A robot's forearm turns in this cover, which closes a greased gear case; x runs forward, y left and z up from the elbow axis. The housing's face at x 112 has M5 threads at (-126, 117), (-126, 55), (-93, 16), (-27, 15), (27, 27), (74, 85), (74, 134), (22, 162) and (-83, 146), and 4 mm dowels standing 8 mm out at (72, 109) and (-108, 128); the cover holds a preloaded crossed roller bearing 50 x 80 x 13 at (0, 100) from x 137, clamped by a ring with five M5 threads on 100, the first at 82 degrees from y toward z, a 55 x 68 x 8 seal before it, and bearings 22 x 7 at (-85.7, 78.8) and 26 x 8 at (-49.4, 54), both from x 137. The first two carry gears of radius 57.5 and 35.5, to x 131 and 120, and the motor's pinion, of radius 11.5 at (-73, 122), reaches x 120.5; the forearm starts at x 157, with an 81 mm recess to x 170. It tilts the bearing with up to 170 N m; 400 a year.

The shape is a shallow pan with three bearing seats in its floor, so it is sand-cast in A356 over one core and milled from both sides.

The floor is 15 mm thick, which leaves 6.5 mm behind the 26 mm bearing. A stepped nose, 78 mm across and ending at x 161, gives the seal its depth and leaves at least 1.5 mm to the forearm's recess, which turns round it.

The large bearing's seat is 12.85 mm deep from a milled ring face, so the bearing stands 0.15 mm proud and the clamp ring always grips it. The seat is H7; a tight one would add to the preload. The small seats are 0.2 mm deeper than their bearings, for end float.

One dowel enters a reamed hole. The other enters a slot that points at the first, so an error in their distance can't jam the cover.

The model, in build123d:

```python
"""J4 gear cover."""

import math
from functools import cache
from types import SimpleNamespace as Sizes
from build123d import *

def polar(radius, angle, centre=(0, 0)):
    return (centre[0] + radius * math.cos(math.radians(angle)), centre[1] + radius * math.sin(math.radians(angle)))


def circle_of(count, pcd, start=0, centre=(0, 0)):
    return [polar(pcd / 2, start + 360 * k / count, centre) for k in range(count)]


def bearing_of(a, b):
    """The direction from a to b, in degrees."""
    return math.degrees(math.atan2(b[1] - a[1], b[0] - a[0]))


def apex(a, reach_a, b, reach_b):
    """The point at these distances from a and from b, to the right of the line from a to b."""
    span = math.dist(a, b)
    return polar(reach_a, bearing_of(a, b) - math.degrees(math.acos((reach_a**2 + span**2 - reach_b**2) / (2 * reach_a * span))), a)


ELBOW_OFFSET = 100
FLOAT = 0.2  # end float of a layshaft
LEAD = 0.5  # lead-in chamfer
DOWEL_SLOT = Sizes(wide=4.02, long=4.6)
MARK = Sizes(d=3, deep=2)  # witness dots: two of them line up when an axis is at zero
CLEAR = {2.5: 2.9, 3: 3.4, 4: 4.5, 5: 5.5, 6: 6.6, 8: 9, 10: 11, 16: 18}
SINK = {3: 6.5, 4: 8, 5: 9.5, 6: 11, 8: 15, 10: 18, 12: 20}
BEARINGS = {"688": (8, 16, 5), "698": (8, 19, 6), "608": (8, 22, 7), "6000": (10, 26, 8), "6202": (15, 35, 11), "6205": (25, 52, 15), "6804": (20, 32, 7), "6805": (25, 37, 7),
            "6806": (30, 42, 7), "RE5013": (50, 80, 13)}
J4_AXIS, J4_MOTOR = (0, ELBOW_OFFSET), (-73, 122)
CASE_OUTLINE = [(-135, 48), (-98, 6), (22, 6), (83, 78), (83, 141), (32, 171), (-58, 171), (-135, 126)]
CASE = Sizes(motor=82, back=86, floor=98, joint=112, roof=137, front=152, step=(90, 155), nose=(78, 161), seat=140)
CASE_SCREWS = [(-126, 117), (-126, 55), (-93, 16), (-27, 15), (27, 27), (74, 85), (74, 134), (22, 162), (-83, 146)]
CASE_DOWELS = [(72, 109), (-108, 128)]
CASE_PLUG = (-57, 146)
CASE_DOWEL_DEPTH = 9  # in the cover
J4_INDEX = Sizes(angle=46, r=50, x=162)
J4_BEARING = Sizes(number="RE5013", proud=0.15, shoulders=(57, 72), sleeve=(55, 20), gap=0.3)
RETAINER = Sizes(d=112, spot=115, thick=5, sunk=5, screws=circle_of(5, 100, 82, J4_AXIS), relief=26.6)  # the relief passes the second layshaft's bearing
J4_STAGES = [(1, 21, 69), (1, 18, 70), (1.25, 18, 90)]  # module, pinion, wheel
J4_CENTRES = [m * (a + b) / 2 for m, a, b in J4_STAGES]
J4_SECOND = polar(J4_CENTRES[2], 223, J4_AXIS)
J4_FIRST = apex(J4_MOTOR, J4_CENTRES[0], J4_SECOND, J4_CENTRES[1])
SPINDLE = Sizes(d=50, collar=55, bore=26, x=(88, 175), land=104, gear=(121, 131), screws=circle_of(6, 38, 30), pins=circle_of(2, 38), rear_seal=(50, 62, 5), front_seal=(55, 68, 8))


def flat(edges):
    return Face(Wire(edges))


def disc(d, centre=(0, 0)):
    return Pos(*centre) * flat([Edge.make_circle(d / 2)])


def polygon(corners, radius=0):
    """Corners (u, v) or (u, v, radius), rounded."""
    edges, ends = [], []
    for before, here, after in zip(corners[-1:] + corners[:-1], corners, corners[1:] + corners[:1]):
        r, point = here[2] if len(here) > 2 else radius, Vector(*here[:2])
        back, on = ((Vector(*p[:2]) - point).normalized() for p in (before, after))
        half = math.radians(back.get_angle(on)) / 2
        ends.append((point + back * r / math.tan(half), point + on * r / math.tan(half)))
        if r:
            edges.append(Edge.make_three_point_arc(ends[-1][0], point + (back + on).normalized() * (r / math.sin(half) - r), ends[-1][1]))
    lines = [Edge.make_line(a[1], b[0]) for a, b in zip(ends, ends[1:] + ends[:1]) if (a[1] - b[0]).length > 1e-6]
    return flat(edges + lines)


def belt(*circles):
    """The taut outline round circles (u, v, radius), taken anticlockwise."""
    pairs = list(zip(circles, circles[1:] + circles[:1]))
    leaves = [bearing_of(a, b) - math.degrees(math.acos((a[2] - b[2]) / math.dist(a[:2], b[:2]))) for a, b in pairs]
    edges = []
    for (a, b), came, goes in zip(pairs, leaves[-1:] + leaves[:-1], leaves):
        edges.append(Edge.make_three_point_arc(*(polar(a[2], came + (goes - came) % 360 * t, a) for t in (0, 0.5, 1))))
        edges.append(Edge.make_line(polar(a[2], goes, a), polar(b[2], goes, b)))
    return flat(edges)


def slot(long, wide):
    return belt((0, (long - wide) / 2, wide / 2), (0, (wide - long) / 2, wide / 2))


def dowel_slot(near, far):
    """At a dowel, along the line from the dowel or spigot that centres the piece."""
    return Pos(*far) * Rot(0, 0, bearing_of(near, far) - 90) * slot(DOWEL_SLOT.long, DOWEL_SLOT.wide)


WAYS = {"+x": (1, 0, 0), "-x": (-1, 0, 0), "+y": (0, 1, 0), "-y": (0, -1, 0), "+z": (0, 0, 1), "-z": (0, 0, -1)}
CUT = Mode.SUBTRACT


def across(axis, level):
    """The sketch plane across an axis: its (u, v) are (y, z), (x, z) or (x, y)."""
    return {"x": Plane.YZ.offset(level), "y": Plane.XZ.offset(-level), "z": Plane.XY.offset(level)}[axis]


def on(way, level, spots=((0, 0),)):
    """Places on a face that looks this way; their z points out of the metal."""
    plane = across(way[1], level)
    return [Location(Plane(plane.from_local_coords(spot), plane.x_dir, WAYS[way])) for spot in spots]


def prism(sketch, axis, start, end, draft=0, edge=0):
    """A sketch drawn from one level to another, narrowing by the draft, its far edge rounded."""
    face, way = across(axis, start) * sketch, Vector(WAYS["+" + axis]) * (end - start)
    face = face if face.normal_at().dot(way) > 0 else -face
    solid = Solid.extrude_taper(face, way, draft) if draft else Solid.extrude(face, way)
    return solid.fillet(edge, solid.faces().sort_by(Axis((0, 0, 0), way))[-1].edges()) if edge else solid


def pad(*sizes, **more):
    add(prism(*sizes, **more))


def pocket(*sizes, **more):
    add(prism(*sizes, **more), mode=CUT)


def spun(outline):
    """An outline of (radius, z), turned about z."""
    return Solid.revolve(Plane.XZ * polygon([p for p, q in zip(outline, outline[1:] + outline[:1]) if math.dist(p, q) > 1e-6]), 360, Axis.Z)


def bore(places, *steps, lead=0, clear=0):
    """Holes from steps (diameter, depth at its end); lead chamfers each mouth, clear cuts so far above the face."""
    outline = [(0, clear), (steps[0][0] / 2 + lead, clear)]
    for k, ((d, end), begin) in enumerate(zip(steps, [0] + [z for _, z in steps])):
        mouth = lead if k == 0 or (k < len(steps) - 1 and steps[k - 1][0] - d > 4 * lead and end - begin > 4 * lead) else 0
        outline += [(d / 2 + mouth, -begin), (d / 2, -begin - mouth), (d / 2, -end)]
    cutter = spun(outline + [(0, -steps[-1][1])])
    add([cutter.moved(place) for place in places], mode=CUT)


def sink(places, m, seat, through, clear=0):
    """Counterbored holes for socket screws."""
    bore(places, (SINK[m], seat), (CLEAR[m], through), clear=clear)


def shoulder_bore(number):
    """Keeps a shoulder or shim off the inner ring."""
    return round(sum(BEARINGS[number][:2]) / 2) + 1.5


def seat(places, number, *beyond, deeper=0):
    """A ball bearing's seat, H7, and the steps beyond it."""
    _, outer, wide = BEARINGS[number]
    bore(places, (outer, wide + deeper), *(beyond or [(shoulder_bore(number), wide + 0.5)]), lead=LEAD)


def mark(places):
    bore(places, (MARK.d, MARK.deep), clear=1)


def j4_room():
    return belt((*J4_AXIS, 60), (*CASE_PLUG, 8), (*J4_FIRST, 39), (*J4_SECOND, 39))


@cache
def j4_cover_casting():
    with BuildPart() as casting:
        pad(polygon(CASE_OUTLINE, 14), "x", CASE.joint, CASE.front, draft=1, edge=2.5)
        for d, end in (CASE.step, CASE.nose):
            pad(disc(d, J4_AXIS), "x", CASE.front - 1, end, draft=2)
        pocket(j4_room(), "x", CASE.joint - 1, CASE.roof, draft=1, edge=2)
    return casting.part


@cache
def make_j4_cover():
    _, outer, wide = BEARINGS[J4_BEARING.number]
    deep = wide - J4_BEARING.proud
    with BuildPart() as cover:
        add(j4_cover_casting())
        pocket(disc(RETAINER.spot, J4_AXIS), "x", CASE.roof, CASE.roof + J4_BEARING.proud)
        bore(on("-x", CASE.roof + J4_BEARING.proud, [J4_AXIS]), (outer, deep), (J4_BEARING.shoulders[1], deep + 1), (SPINDLE.d + 11, 30), lead=LEAD)
        seat(on("-x", CASE.roof, [J4_FIRST]), "608", deeper=FLOAT)
        seat(on("-x", CASE.roof, [J4_SECOND]), "6000", deeper=FLOAT)
        bore(on("-x", CASE.joint, CASE_DOWELS[:1]), (4, CASE_DOWEL_DEPTH))
        pocket(dowel_slot(*CASE_DOWELS), "x", CASE.joint, CASE.joint + CASE_DOWEL_DEPTH)
        bore(on("+x", CASE.nose[1], [J4_AXIS]), (SPINDLE.front_seal[1], SPINDLE.front_seal[2]), lead=LEAD)
        sink(on("+x", CASE.front, CASE_SCREWS), 5, CASE.front - CASE.seat - 6, CASE.front - CASE.joint)
        sink(on("+x", CASE.front, RETAINER.screws), 5, RETAINER.sunk, CASE.front - CASE.roof)
        bore(on("+x", CASE.front, [CASE_PLUG]), (SINK[6], 5), (6, CASE.front - CASE.roof + 2))  # grease inlet
        mark(on("+x", CASE.front, [polar(J4_INDEX.r, J4_INDEX.angle, J4_AXIS)]))
    return cover.part


result = make_j4_cover()
```
